Owners clean hair off our robot's brush weekly, so the frame that keeps the brush in must come off by hand, at very roughly 30 N. Origin on the floor under the brush's middle, x right, y forward, z up.

- Brush: axis z 18.5, radius 20, 138 long.
- Robot's underside: z 10, opening 152 x 41, with a slot 12.3 wide that runs on to x -90 for the bearing block.
- Catches: four, 10 wide, at x ±26, inner faces at y ±26.5, tops at z 19, each reached by a slot from y ±23.6 to ±26.4.
- Bearing block: 12 mm square, x -77 to -84, centred on the axis. Hold it up and stop it moving outward.
- Brush's gear case: from x 78.6 outward, hanging down to z 3.7.
- Rubber lip: 146 x 6.4 x 1, upright, its back at y -18.6, touching the floor. Carry it.

Stay 4 mm off the floor, between x -98 and the gear case, and ahead of y -36. Driving forward, it meets 10 mm sills. 50,000 a year.

Frame, clips and bearing supports come out of one ABS moulding. A 1.8 mm plate lies at z 4.6, and a rim round it rises to the robot's underside.

The mouth is about 150 x 35 mm, and its rear edge is where the lip is bonded. One finger ends 0.05 mm under the bearing block. Another stands 0.3 mm outside it.

Each clip bends 0.7 mm to pass its slot and catch. With 1.35 mm of thickness and a 13.2 mm length, strain is 1.5 x 1.35 x 0.7 / 13.2² = 0.8 %, which ABS takes every week. The barb goes in at 29 degrees and comes out at 50, so it holds but still releases. The pull itself has to be tested. A window in the plate under each barb lets the mould form it without a slide.

Four skids slope up ahead of the plate over 16 mm, at 19 degrees, to an edge at the robot's underside, z 10, so a sill up to that height lifts the robot instead of catching the edge. A slope of 15 degrees would end at z 9, and its blunt end would catch a square 10 mm sill by 1 mm. The skids' tops lie against the underside, since a gap of only 0.2 mm would leave their edge at z 9.8, still below the sill's top. The full 10 mm has to be tested, because it leaves no clearance under the edge.

The model, in FreeCAD:

```python
"""Roller guard. Here the origin lies on the floor 16 ahead of the brush's middle."""

import math

import FreeCAD as App
import Part
from FreeCAD import Vector

DRAFT = 0.6
SHUT_OFF = 3  # degrees at which the halves of a mould shut on each other
THIN = 1.8
FLOOR_Z = 10
ROLLER_Y = -16
ROLLER_Z = 18.5
TUNNEL_R = 20.5
TUNNEL_HALF = 76
CAP_X = -77
CAP_AF = 12
CAP_L = 7
CAP_ROOM = -90
ROLLER_CASE_X = 78.6
GUARD_Z, CLIP_X, CLIP_Y, CLIP_W, CLIP_Z = 4.6, 26, 25.5, 10, 19


def rect(x0, x1, y0, y1, z, r=0):
    """A rectangular wire at height z, its corners rounded by r."""
    x0, x1 = sorted((x0, x1))
    y0, y1 = sorted((y0, y1))
    if not r:
        return Part.makePolygon([Vector(x0, y0, z), Vector(x1, y0, z), Vector(x1, y1, z), Vector(x0, y1, z), Vector(x0, y0, z)])
    corners = [(x1 - r, y0 + r, 270), (x1 - r, y1 - r, 0), (x0 + r, y1 - r, 90), (x0 + r, y0 + r, 180)]
    arcs = [Part.makeCircle(r, Vector(x, y, z), Vector(0, 0, 1), a, a + 90) for x, y, a in corners]
    edges = []
    for arc, following in zip(arcs, arcs[1:] + arcs[:1]):
        edges += [arc, Part.makeLine(arc.valueAt(arc.LastParameter), following.valueAt(following.FirstParameter))]
    return Part.Wire(edges)


def prism(x0, x1, y0, y1, start, end, lean=DRAFT, r=0):
    """A rectangle at height start, taken to height end; it narrows upwards by its draft."""
    base = rect(x0, x1, y0, y1, start, r)
    if not lean:
        return Part.Face(base).extrude(Vector(0, 0, end - start))
    x0, x1 = sorted((x0, x1))
    y0, y1 = sorted((y0, y1))
    d = (end - start) * math.tan(math.radians(lean))
    return Part.makeLoft([base, rect(x0 + d, x1 - d, y0 + d, y1 - d, end, r - d if r else 0)], True, True)


def across(points, x0, x1):
    """A polygon in (y, z), extruded along x."""
    corners = [Vector(x0, y, z) for y, z in points]
    return Part.Face(Part.makePolygon(corners + corners[:1])).extrude(Vector(x1 - x0, 0, 0))


CLIPS = [(s * CLIP_X, ROLLER_Y + t * CLIP_Y) for s in (1, -1) for t in (1, -1)]


def away(y):
    """Ahead of the roller 1, behind it -1."""
    return 1 if y > ROLLER_Y else -1


GUARD_MOUTH = 16.6
CLIP_HOOK = [(-0.8, GUARD_Z + THIN), (0.55, GUARD_Z + THIN), (0.7, CLIP_Z - 0.2), (1.6, CLIP_Z + 0.55), (1.6, CLIP_Z + 1), (0.4, CLIP_Z + 3.2), (-0.5, CLIP_Z + 3.2)]  # goes in at 29 deg, comes out at 50
SKID_X, SKID_L = (-56, -14, 14, 56), 16


def clip_taper(x, y):
    """A clip narrows from the plate to its tip."""
    return prism(x - CLIP_W / 2, x + CLIP_W / 2, y - 4, y + 4, GUARD_Z + THIN, CLIP_HOOK[-1][1], SHUT_OFF)


top, half = GUARD_Z + THIN, CLIP_Y + 3

plate = prism(CAP_ROOM - 2, ROLLER_CASE_X - 0.6, ROLLER_Y - half, ROLLER_Y + half, GUARD_Z, top, 0, 4)
x0, x1 = CAP_ROOM - 1.6, ROLLER_CASE_X - 0.8
y0, y1 = ROLLER_Y - TUNNEL_R - 1.7, ROLLER_Y + TUNNEL_R + 1.7
rim = prism(x0, x1, y0, y1, top, FLOOR_Z, DRAFT, 2)
rim = rim.cut(prism(x0 + 1.6, x1 - 1.6, y0 + 1.6, y1 - 1.6, top, FLOOR_Z, -DRAFT, 2 - 1.6))
plate = plate.cut(prism(-TUNNEL_HALF + 0.8, TUNNEL_HALF - 0.8, ROLLER_Y - GUARD_MOUTH - 2, ROLLER_Y + GUARD_MOUTH, GUARD_Z, top, 0, 2))

# A finger holds the bearing cap up, another keeps it in
fingers = [
    prism(CAP_X - CAP_L + 2.5, CAP_X - CAP_L + 4.1, ROLLER_Y - 4, ROLLER_Y + 4, ROLLER_Z - CAP_AF / 2 - 0.05, top),
    prism(CAP_X - CAP_L - 2.4, CAP_X - CAP_L - 0.3, ROLLER_Y - 4, ROLLER_Y + 4, top, ROLLER_Z + 2),
]

# Skids lift it over a sill; they run out to an edge at the robot's underside
slope = across([(ROLLER_Y, GUARD_Z), (ROLLER_Y + half, GUARD_Z), (ROLLER_Y + half + SKID_L, FLOOR_Z), (ROLLER_Y, FLOOR_Z)], CAP_ROOM, -CAP_ROOM)
skids = [prism(x - 1, x + 1, ROLLER_Y + TUNNEL_R + 1, ROLLER_Y + half + SKID_L + 1, GUARD_Z, FLOOR_Z).common(slope) for x in SKID_X]

# Four clips, each with a window under its barb
clips = []
for x, y in CLIPS:
    way = away(y)
    hook = across([(y + way * u, z) for u, z in CLIP_HOOK], x - CLIP_W, x + CLIP_W)
    clips.append(hook.common(clip_taper(x, y)))
    plate = plate.cut(prism(x - CLIP_W / 2, x + CLIP_W / 2, y + way * CLIP_HOOK[1][0], y + way * 4, GUARD_Z, top, 0))

result = plate.multiFuse([rim] + fingers + skids + clips).removeSplitter()
Part.show(result)
```
